We need the upper half of a toy robot's base: it covers two gearboxes and carries the 94 g upper body. x is from the centre, y to the back, z from the floor, in mm.

The lower shell meets it at z 23, out to x ±51.2 and y −34.2 to 33. Its screw wells end at (±11, −27.5, 24) and (±33, 26, 37), each with a mouth 5 across and 1 deep. The waist, 32 × 18, stands on top at z 57.9, centred on y 2.5, with screws at x ±10.5 and six leads between them. The wheels, radius 25.8 about y 1.5, z 25.5, fill x ±46 to ±57.4. The gearboxes reach x ±42.7 and z 44; their axle bosses, 6 across, reach x ±45.8. At the back, just above the seam, a plug moulding 11 × 6 enters at x −7 and a slide switch sits at x 8.

It must survive 0.85 m falls. Yearly need: 100,000.

The seam at z 23 lies below the axle, so wheel arches, axle notches and both rear ports can all run out open at the seam. The ABS moulding then pulls straight up, and only the decorative bar across the front channel needs a slide.

Walls are 1.5 mm, with flat armour faces drafted 1 degree. Behind each wheel an inner wall, 1 mm thick at its lower edge, closes off the gearbox. Its notch fits over the 6 mm axle boss with 0.1 mm to spare, so a blow on the wheel passes into the shell and not only into the gearbox.

Four 4.8 mm bosses reach down 1 mm into the lower shell's wells and line up the halves before the screws go in.

The raised deck has two 2.5 mm screw holes, 21 mm apart, and a 12 × 8 mm slot between them for the leads. The charging port is 12.6 mm wide and 6.8 high, enough for the plug's moulding to pass.

The model, in CadQuery:

```python
"""Skirt."""

import math
import cadquery as cq

WALL = 1.5
DRAFT = 1  # outer walls
RIB_DRAFT = 0.6  # bosses, ribs and bores
PILOT_D, CLEAR_D, BOSS_D = 1.9, 2.5, 4.8  # for 2.3 mm thread-forming screws
NEST = 1
SEAM_Z = 23
DECK_Z = 56.5
PLINTH_Z = 57.9
MID_Y = 2.5  # plane of waist, neck and shoulders
SEAM_CORNERS = [(48, -28.3, SEAM_Z), (51.2, -25.6, SEAM_Z), (51.2, 31, SEAM_Z), (48, 33, SEAM_Z)]
APRON_CORNERS = [(19.8, -34.2, SEAM_Z), (24.5, -28, SEAM_Z)]
FENDER = [*SEAM_CORNERS, (47.8, -27.9, 36.8), (47.5, -23.3, 51.2), (47.4, -10, DECK_Z), (47.4, 27, DECK_Z), (47.6, 32.3, 49),
          (50.9, -25.3, 36), (50.4, -21, 49.8), (50.2, -9, 54.6), (50.2, 26, 54.6), (50.5, 30.3, 48)]
APRON = [*APRON_CORNERS, (19.6, -33.8, 39.4), (19.4, -26, 57), (24.2, -27.7, 38), (23.6, -19, 57), (23.6, -5, 57), (24.5, -5, SEAM_Z)]
SIDE_X = 45.2  # wall behind the wheels
ARCH = [(-25.3, 10), (-25.1, 35.7), (-20, 48.6), (-8.6, 53.2), (25.4, 53.2), (28.8, 47.5), (29.5, 10)]  # y, z
BEAD_X, BEAD_W, BEAD_DEPTH = 46.4, 1.0, 0.5  # groove along each fender
CHANNEL_X, CHANNEL_Y, CHANNEL_BARS, BAR_R = 4, -32.4, (27.8, 18.5), 1.4
BELT_X, BELT_Z = 14.9, 44.2
BELT_STEPS = [(-29, BELT_Z), (-28.8, 46), (-27.9, 46.2), (-27.6, 49.3), (-26.4, 50.4), (-26.1, 53.6), (-24.7, 54.6), (-24.4, 59)]  # y, z
BASE_SCREWS = [(11, -27.5, 24), (-11, -27.5, 24), (33, 26, 37), (-33, 26, 37)]  # x, y, end of the well
PORTS = {"USB": (-7, 12.6, 6.8), "switch": (8, 8, 7.2)}  # x, width, height of the rear openings
WAIST = (32, 18)
WAIST_SCREW_X = 10.5
WIRE_SLOT = (12, 8)
AXLE = (1.5, 25.5)
AXLE_BOSS_D = 6


def both(points):
    """The corners and their mirror images across x = 0."""
    return [*points, *((-p[0], *p[1:]) for p in reversed(points) if p[0])]


def oblong(x0, x1, y0, y1):
    return [(x0, y0), (x1, y0), (x1, y1), (x0, y1)]


def centred(size, at=(0, 0)):
    return oblong(at[0] - size[0] / 2, at[0] + size[0] / 2, at[1] - size[1] / 2, at[1] + size[1] / 2)


def grown(outline, by):
    """The outline with every side moved outward."""
    corners = [cq.Vector(*p) for p in outline]
    sides = list(zip(corners, corners[1:] + corners[:1]))
    turn = math.copysign(1, sum(a.cross(b).z for a, b in sides))
    normals = [(b - a).normalized().cross(cq.Vector(0, 0, turn)) for a, b in sides]
    return [(p + (m + n) * (by / (1 + m.dot(n)))).toTuple()[:2] for p, m, n in zip(corners, normals[-1:] + normals, normals)]


def prism(outline, root, tip, draft=RIB_DRAFT):
    """A drafted extrusion along z: the outline at the tip, wider at the root."""
    low = [(*p, root) for p in grown(outline, abs(tip - root) * math.tan(math.radians(draft)))]
    high = [(*p, tip) for p in outline]
    sides = [(low[k - 1], low[k], high[k], high[k - 1]) for k in range(len(low))]
    faces = [
        cq.Face.makeFromWires(cq.Wire.makePolygon([cq.Vector(*p) for p in corners], close=True))
        for corners in (low, high, *sides)
    ]
    return cq.Workplane(obj=cq.Solid.makeSolid(cq.Shell.makeShell(faces)))


def turned(at, profile):
    """A solid of revolution about the upright axis through at, from (radius, z) corners."""
    return cq.Workplane("XZ", origin=(at[0], at[1], 0)).polyline(profile).close().revolve(360, (0, 0, 0), (0, 1, 0))


def post(at, d, root, tip, draft=RIB_DRAFT):
    """A drafted round post or bore along z: d at the tip, wider at the root."""
    wide = d / 2 + abs(tip - root) * math.tan(math.radians(draft))
    return turned(at, [(0, root), (wide, root), (d / 2, tip), (0, tip)])


def pilot(at, mouth, end, lead=0.3):
    """The cored hole in which a screw forms its thread, with a lead-in at its mouth."""
    way, narrow = math.copysign(lead, end - mouth), PILOT_D / 2 - abs(end - mouth) * math.tan(math.radians(RIB_DRAFT))
    return turned(at, [(0, mouth), (PILOT_D / 2 + lead, mouth), (PILOT_D / 2, mouth + way), (narrow, end), (0, end)])


def bar(outline, x0, x1):
    """An extrusion along x of a (y, z) outline."""
    return cq.Workplane("YZ", origin=(x0, 0, 0)).polyline(outline).close().extrude(x1 - x0)


def face_area(normal, corners):
    """The area of a convex flat face, its corners in any order."""
    centre = sum(corners, cq.Vector(0, 0, 0)) * (1 / len(corners))
    u = (corners[0] - centre).normalized()
    v = normal.cross(u)
    ring = sorted(corners, key=lambda p: math.atan2((p - centre).dot(v), (p - centre).dot(u)))
    return sum(a.cross(b).dot(normal) for a, b in zip(ring, ring[1:] + ring[:1])) / 2


def hull_faces(points, tol=1e-6):
    """The faces of the convex hull as (outward normal, corners), largest first."""
    vectors = [cq.Vector(*p) for p in points]
    faces = {}
    for i, a in enumerate(vectors):
        for j, b in enumerate(vectors[:i]):
            for c in vectors[:j]:
                normal = (b - a).cross(c - a)
                if normal.Length < tol:
                    continue
                normal = normal.normalized()
                nx, ny, nz = normal.toTuple()
                level = normal.dot(a)
                heights = [nx * x + ny * y + nz * z - level for x, y, z in points]
                if min(heights) > -tol:
                    normal = normal * -1
                elif max(heights) > tol:
                    continue
                faces[tuple(k for k, h in enumerate(heights) if abs(h) < tol)] = normal
    found = [(normal, [vectors[k] for k in on]) for on, normal in faces.items()]
    return sorted(found, key=lambda f: -round(face_area(*f), 3))


def facets(corners, inset=0):
    """An armour block: flat faces through the corners, carried down to the seam with draft.
    inset moves every face inward, for the hollow, which is open at the seam."""
    lean = math.radians(DRAFT)
    cuts = []
    for normal, face in hull_faces(sorted({*corners, *((x, y, SEAM_Z) for x, y, _ in corners)})):
        point = max(face, key=lambda v: v.z)
        if abs(normal.z) < 0.9 * math.sin(lean):
            normal = cq.Vector(normal.x, normal.y, 0).normalized() * math.cos(lean) + cq.Vector(0, 0, math.sin(lean))
        if normal.z > 0 and all(math.degrees(normal.getAngle(other)) > 3.5 for _, other in cuts):
            cuts.append((point, normal))
    floor = SEAM_Z - (1 if inset > 0 else 0)
    block = cq.Workplane("XY", origin=(0, 0, floor)).rect(400, 400).extrude(SEAM_Z + 100 - floor)
    for point, normal in cuts:
        plane = cq.Face.makePlane(1000, 1000, point - normal * inset, normal)
        block = block.cut(cq.Workplane(obj=cq.Solid.extrudeLinear(plane, normal * 500)))
    return block


def channel(root, tip, grow=0):
    """The upright channel in the apron."""
    return prism(grown([(-CHANNEL_X - 1.6, -36), (CHANNEL_X + 1.6, -36), (CHANNEL_X - 0.8, CHANNEL_Y), (0.8 - CHANNEL_X, CHANNEL_Y)], grow), root, tip)


def channel_bar(z):
    return cq.Workplane("YZ", origin=(-CHANNEL_X - 0.8, CHANNEL_Y - 0.1, z)).circle(BAR_R).extrude(2 * CHANNEL_X + 1.6)


def belt_recess(grow=0):
    """The stepped recess at the top of the apron."""
    steps = [BELT_STEPS[0], *BELT_STEPS[-2:]] if grow else BELT_STEPS
    profile = grown([(-40, BELT_Z), *steps, (-40, steps[-1][1])], 1.15 * grow)
    return bar(profile, -20, 20).intersect(prism(oblong(-BELT_X - grow, BELT_X + grow, -45, 0), 65, 40, DRAFT))


def skirt_body(inset=0):
    plinth = prism(grown(centred(WAIST, (0, MID_Y)), 6 - inset), DECK_Z - 4, PLINTH_Z - inset, 5)
    body = facets(both(FENDER), inset).union(facets(both(APRON), inset)).union(plinth)
    return body.cut(channel(60, SEAM_Z - 2, inset)).cut(belt_recess(inset))


def side_walls():
    return prism(oblong(SIDE_X - 1.1, SIDE_X - 0.1, -40, 40), DECK_Z, SEAM_Z - 2).mirror("YZ", union=True)


def skirt_openings():
    """Wheel arches, axle notches and the rear ports: all open to the seam. Each notch sits on an axle boss and takes the wheel's load."""
    r = AXLE_BOSS_D / 2 + 0.1
    axle = [(AXLE[0] + y, AXLE[1] + z) for y, z in both([(0.42 * r, r), (r, 0.42 * r), (r + 0.6, -15)])]
    ports = [prism(centred((w, 10), (x, 33)), SEAM_Z - 2, SEAM_Z + h, 3) for x, w, h in PORTS.values()]
    sides = [bar(ARCH, SIDE_X + 1.5, 54), bar(axle, SIDE_X - 3, SIDE_X + 1)]
    return [*(side.mirror("YZ", union=True) for side in sides), *ports]


def make_skirt():
    room = skirt_body(WALL).cut(side_walls())
    for at in BASE_SCREWS:
        room = room.cut(post(at, BOSS_D, DECK_Z, at[2] - NEST))

    bead = prism(oblong(BEAD_X - BEAD_W / 2, BEAD_X + BEAD_W / 2, -40, 28), 60, SEAM_Z + 0.6).cut(facets(both(FENDER), BEAD_DEPTH))
    skirt = skirt_body().cut(bead.mirror("YZ", union=True))
    skirt = skirt.union(channel_bar(CHANNEL_BARS[0])).cut(room)
    for opening in skirt_openings():
        skirt = skirt.cut(opening)
    for at in BASE_SCREWS:
        skirt = skirt.cut(pilot(at, at[2] - NEST, at[2] + 16.5))

    waist = cq.Workplane("XY", origin=(0, MID_Y, PLINTH_Z))
    wire_slot = waist.rect(*WIRE_SLOT).extrude(-3).edges("|Z").fillet(2)
    screws = waist.pushPoints([(-WAIST_SCREW_X, 0), (WAIST_SCREW_X, 0)]).circle(CLEAR_D / 2).extrude(-3, combine=False)
    return skirt.cut(wire_slot).cut(screws)


result = make_skirt()
```
